- Task: hold a battery down on its sliding tray in a driverless vehicle, and keep it from shifting lengthwise.
- The battery is 200 wide, 400 long and 150 high, and weighs 15 kg. Datum: the middle of its underside, y along its length.
- One end face carries plugs, 24 wide, centred 70 either side of the middle.
- The tray has M4 threads at x ±15, y ±220, level with the battery's underside.
- Two foam pads, 50 x 40 x 6, lie on the battery at y ±175 and should be squeezed to about 4.
- Battery and tray leave through an opening whose top edge is 164 above the datum.
- Braking: allow 3 m/s², so 45 N lengthwise.
- Indoors, dry; taken off only to change the battery. 200 a year.

A strap over the battery's length can do both jobs, since its legs stand against the two end faces. I fold it from one 2 mm strip of DC01, laser-cut and zinc plated: feet first, then legs.

It is 60 wide, so it passes between the plugs with 28 free on each side. The legs stand 0.5 off the battery's ends. The top's underside is at 154, which presses the foam from 6 to 4 and takes up the battery's height tolerance. Its upper face, at 156, clears the opening by 8.

If one leg alone took the 45 N at half height, its foot would see 45 x 75 / (60 x 2² / 6) = 84 MPa, well below yield. The feet reach 29 out from the legs' inner faces. That puts the four screw heads 14 clear of the legs, where a key gets at them.

CAD program (FreeCAD, mm):

```python
"""Battery strap."""

import FreeCAD as App
import Part
from FreeCAD import Vector

TIGHT_R = 2
BATTERY_L = 400
BATTERY_H = 150
STRAP_W = 60
STRAP_SCREW = 20
HOLDER_T = 2
FOAM_ROOM = 4
CLEAR = {3: 3.4, 4: 4.5, 5: 5.5, 6: 6.6, 8: 9, 10: 11}
SIDES = (-1, 1)


def four(x, y):
    return [(i * x, j * y) for j in SIDES for i in SIDES]


def holes(shape, d, spots):
    return shape.cut([Part.makeCylinder(d / 2, HOLDER_T + 2, Vector(x, y, -1)) for x, y in spots])


def mirrored(points):
    return [*points, *[(-x, y) for x, y in points[::-1]]]


def folded(points, t, r, width):
    """A folded sheet, its section in YZ: the metal lies left of the points, and r is the inside radius of its bends."""
    face = [Vector(0, y, z) for y, z in points]
    ways = [(b - a).normalize() for a, b in zip(face, face[1:])]
    lefts = [Vector(0, -w.z, w.y) for w in ways]
    miters = [(a + b) * (1 / (1 + a.dot(b))) for a, b in zip(lefts, lefts[1:])]
    back = [p + m * t for p, m in zip(face, [lefts[0], *miters, lefts[-1]])]

    section = Part.Face(Part.makePolygon([*face, *back[::-1], face[0]]))
    section.translate(Vector(-width / 2, 0, 0))
    sheet = section.extrude(Vector(width, 0, 0))
    for k in range(1, len(face) - 1):
        outer, inner = (face[k], back[k]) if ways[k - 1].cross(ways[k]).x > 0 else (back[k], face[k])
        for corner, radius in ((outer, r + t), (inner, r)):
            # the bend edges run along X, centred on the section's corners
            edges = [e for e in sheet.Edges if e.CenterOfMass.distanceToPoint(corner) < 0.001]
            sheet = sheet.makeFillet(radius, edges)
    return sheet


STRAP_SCREWS = four(STRAP_W / 4, BATTERY_L / 2 + STRAP_SCREW)

half = BATTERY_L / 2 + 0.5
strap = folded(mirrored([(-half - STRAP_SCREW - 9, 0), (-half, 0), (-half, BATTERY_H + FOAM_ROOM)]), HOLDER_T, TIGHT_R, STRAP_W)
strap = holes(strap, CLEAR[4], STRAP_SCREWS)

result = strap
Part.show(result)
```
